The spool of a drone's delivery winch stores 31 m of braided cord, 1.1 mm thick. One per aircraft, 150 a year.

Measure along its axis from the middle of the winding, with the motor on the plus side. The line guide lays cord from -24 to 24 mm. Bearings of 8 mm bore lie at -53.9 to -48.9 mm and 50 to 55 mm. A pinion with a 10 mm bore fills -47 to -35 mm. The motor's coupling has an 8 mm bore, starts at 56 mm and clamps with a set screw at 60.5 mm. An encoder at the minus end reads a magnet, 6 mm across and 3 mm thick.

Keep within a radius of 22 mm, as the winch's end wall stands 22.5 mm from the axis. The cord pulls with 98 N and the motor gives up to 4.2 N m. If the cord snags, its last turns must slip off rather than hold the aircraft. Weight counts; it works outdoors.

Cheeks, core and journals must run true together, so I turn them as one piece. The core is 16 mm and the winding 50 mm long. At 60 % fill, 31 m of cord builds up to 39 mm, and cheeks of 43 mm stand 2 mm above it. They are 2.5 mm thick, because cord wound under load presses them apart.

The smallest section that carries torque is the 8 mm end at the coupling. At 4.2 N m it sees about 42 MPa where it is round and 52 MPa at the set screw's flat, which 7075 bears easily at a third of steel's weight. A flat 0.5 mm deep there gives the set screw a seat.

The pinion slides onto a 9.96 mm seat against a 12 mm shoulder. The minus end has a 6.1 mm pocket for the magnet.

I don't tie the cord. Its tail passes through a 2.5 mm hole in the motor-side cheek and is wrapped on the 10 mm hub behind, under a rubber band, from which a hard pull draws it once only the last turn or two are left. At a friction of 0.2 each turn on the core multiplies the band's grip by about 3.5, so a dozen hold like a knot: if the cord snags, the winch must pay it out to the end.

The model, in CadQuery:

```python
"""Spool. The tether's tail passes through the rear cheek and is wrapped under a rubber band. That gives the last turns their grip, yet lets a snagged line pull off once the winch has paid it out."""

import cadquery as cq

WINCH_HALF = 50
SPOOL_CORE = 16
SPOOL_FLANGE = 43
SPOOL_HALF = 25
SPOOL_END = 65
SPOOL_CHEEK = 2.5
TAIL_HOLE = (9.5, 2.5)
SPOOL_BEARING = (8, 16, 5, 10.6)
SPOOL_BEARING_FLANGE = (18, 1.1)
GEAR_Y = -47
GEAR_WIDTH = 5
GEAR_HUB = 7
PINION_BORE = 10
COUPLING_FROM = 56
FLAT = 0.5
MAGNET_SEAT = (6.1, 3)


def turned(profile):
    """Revolves (diameter, z) points about the z axis."""
    points = [(d / 2, z) for d, z in profile]
    return cq.Workplane("XZ").polyline(points).close().revolve(360, (0, 0), (0, 1))


journal, flange, hub = SPOOL_BEARING[0], SPOOL_HALF + SPOOL_CHEEK, GEAR_Y + GEAR_WIDTH + GEAR_HUB
seat, (magnet, depth) = WINCH_HALF - SPOOL_BEARING_FLANGE[1], MAGNET_SEAT
end = seat + SPOOL_BEARING[2]

spool = turned([
    (0, depth - end), (magnet, depth - end), (magnet, -end), (journal - 0.6, -end), (journal, 0.3 - end), (journal, -seat), (PINION_BORE - 0.04, -seat), (PINION_BORE - 0.04, hub),
    (12, hub), (12, -flange), (SPOOL_FLANGE, -flange), (SPOOL_FLANGE, -SPOOL_HALF), (SPOOL_CORE, -SPOOL_HALF), (SPOOL_CORE, SPOOL_HALF), (SPOOL_FLANGE, SPOOL_HALF),
    (SPOOL_FLANGE, flange), (PINION_BORE, flange), (PINION_BORE, WINCH_HALF), (journal, WINCH_HALF), (journal, SPOOL_END - 0.5), (journal - 1, SPOOL_END), (0, SPOOL_END),
])

coupling_flat = (
    cq.Workplane("XY", origin=(0, journal / 2 - FLAT, COUPLING_FROM + 1))
    .box(2 * journal, journal, SPOOL_END - COUPLING_FROM - 1, centered=(True, False, False))
)
tail_hole = (
    cq.Workplane("XY", origin=(0, TAIL_HOLE[0], SPOOL_HALF))
    .circle(TAIL_HOLE[1] / 2)
    .extrude(SPOOL_CHEEK)
)

result = spool.cut(coupling_flat).cut(tail_hole)
```
